Part of a welded oil tank in a driverless truck, 550 mm high inside. It closes two adjoining sides: the narrow one that faces the service door, and the long one beside it. Measure from their shared outer corner and from the tank's floor.

- Narrow side: it ends 102 mm from the corner and covers the end of a 6 mm inner wall, which lies 96 to 102 mm from the corner.
- Long side: it butts against a rear wall whose inner face is 329 mm from the narrow side's outer face.
- A drain and a sight glass, both M22, sit in bosses of 40 mm diameter on the outside of the narrow side, 51 mm from the corner, at heights of 24 and 500 mm. Their threads must stay clear of the wall.
- Hydraulic oil stands up to 500 mm deep, without pressure.
- It must stay oil-tight for the truck's life. 60 a year.

Every seam in an oil tank is a possible leak, so the two sides are one sheet with a single 90° bend. That saves a 550 mm corner weld.

The sheet is 3 mm S235, which welds easily. Oil 500 mm deep presses with about 4.3 kPa at the bottom. Across the 329 mm side, the bending stress is roughly 0.0043 × 329² / 12 / 1.5 = 26 MPa, so no ribs are needed. The inner bend radius is 3 mm, equal to the thickness.

Two 24 mm holes lie behind the bosses. They clear the M22 threads by 1 mm all round, while the 40 mm bosses still have an 8 mm ring of wall to sit on. Laser cutting makes the outline and both holes before the bend, and needs no tool of its own.

The model, in CadQuery:

```python
"""Tank port wall. The origin is the middle of the tank's 250 x 332 plan, on its floor;
the outer corner that the brief measures from lies at x = 125, y = -166."""

import cadquery as cq

TANK = (250, 332, 550)
TANK_CORNER = (23, 14)
TANK_LEG_X = (TANK_CORNER[0] + TANK[0] / 2) / 2
TANK_BOSS_ZS = (24, 500)
SHEET = 3

x, y = TANK[0] / 2, TANK[1] / 2

# Bent sheet, with an inside bend radius equal to its thickness
wall = (
    cq.Workplane("XY")
    .polyline([
        (TANK_CORNER[0], -y),
        (x, -y),
        (x, y - SHEET),
        (x - SHEET, y - SHEET),
        (x - SHEET, -y + SHEET),
        (TANK_CORNER[0], -y + SHEET),
    ])
    .close()
    .extrude(TANK[2])
    .edges(cq.selectors.NearestToPointSelector((x, -y, TANK[2] / 2)))
    .fillet(2 * SHEET)
    .edges(cq.selectors.NearestToPointSelector((x - SHEET, -y + SHEET, TANK[2] / 2)))
    .fillet(SHEET)
)

ports = (
    cq.Workplane("XZ")
    .pushPoints([(TANK_LEG_X, z) for z in TANK_BOSS_ZS])
    .circle(24 / 2)
    .extrude(y)
)

result = wall.cut(ports)
```
